- What it holds: a slurry pipe, 152.4 mm outside, that runs level along a boat under its engine.
- What it hangs from: the flat front face of a cross member, 100 mm high, which may be welded to. The member's top is 271 mm above the top of the pipe, and the pipe crosses under it at a right angle.
- The pipe is held by a standard M12 U-bolt with legs 166 mm apart. It must come out for repair.
- Load: 80 kg of pipe, hose and slurry; three times that on rough ground, 2.4 kN downward.
- Surroundings: wet, corrosive slurry.
- Quantity: 40 a year.

The pipe hangs well below the member, so the part is an angle: a web welded to the member and a foot lying on the pipe. One bend in 8 mm S355, laser cut and painted, makes both.

The web is 251 mm high and laps 80 mm onto the member's face, ending 20 mm below its top. The foot reaches 90 mm forward, with the U-bolt's two 13.5 mm holes 55 mm out, so the nuts sit on top in the open and the pipe drops away when they are undone.

A width of 230 mm leaves 32 mm of plate outside each hole centre. It also spreads the bending: 2.4 kN × 55 mm = 132 N m over that width is 54 MPa. The inside bend radius is 12 mm.

The part in CadQuery (millimetres):

```python
"""Pipe hanger."""

import cadquery as cq

HEX = {
    6: (10, 4, 5.2, 7, 1, 6.6),
    8: (13, 5.3, 6.8, 9.2, 1.25, 9),
    10: (16, 6.4, 8.4, 11.4, 1.5, 11),
    12: (18, 7.5, 10.8, 14.4, 1.75, 13.5),
    16: (24, 10, 14.8, 19.6, 2, 17.5),
    20: (30, 12.5, 18, 24, 2.5, 22),
}
CLEAR = {d: sizes[5] for d, sizes in HEX.items()}
PLATE = 12
TOP = 1610  # top of the cross member, above the ground
KEEL = 680  # underside of the boat's frame, above the ground
VOLUTE_H = 160
PUMP_FLOOR = KEEL + PLATE
PUMP_DECK = PUMP_FLOOR + VOLUTE_H + PLATE
PIPE_D = 152.4
ELBOW_R = 152.4
GASKET_T = 3
RISER = 110
JOINT_T = 2 * PLATE + 0.8 * GASKET_T  # the gasket is squeezed by a fifth
PIPE_Z = PUMP_DECK + 2 * RISER + JOINT_T + ELBOW_R
U_BOLT_HALF, PIPE_HANGER_T = 83, 8

U_BOLT_Y = 55

t, drop = PIPE_HANGER_T, TOP - 20 - PIPE_Z - PIPE_D / 2
r = 12  # inside radius of the bend

holes = (
    cq.Workplane("XY")
    .pushPoints([(x, U_BOLT_Y) for x in (-U_BOLT_HALF, U_BOLT_HALF)])
    .circle(CLEAR[12] / 2)
    .extrude(t)
)

result = (
    cq.Workplane("YZ")
    .moveTo(0, drop)
    .lineTo(0, r + t)
    .tangentArcPoint((r + t, 0), relative=False)
    .lineTo(90, 0)
    .lineTo(90, t)
    .lineTo(r + t, t)
    .tangentArcPoint((t, r + t), relative=False)
    .lineTo(t, drop)
    .close()
    .extrude(115, both=True)
    .cut(holes)
)
```
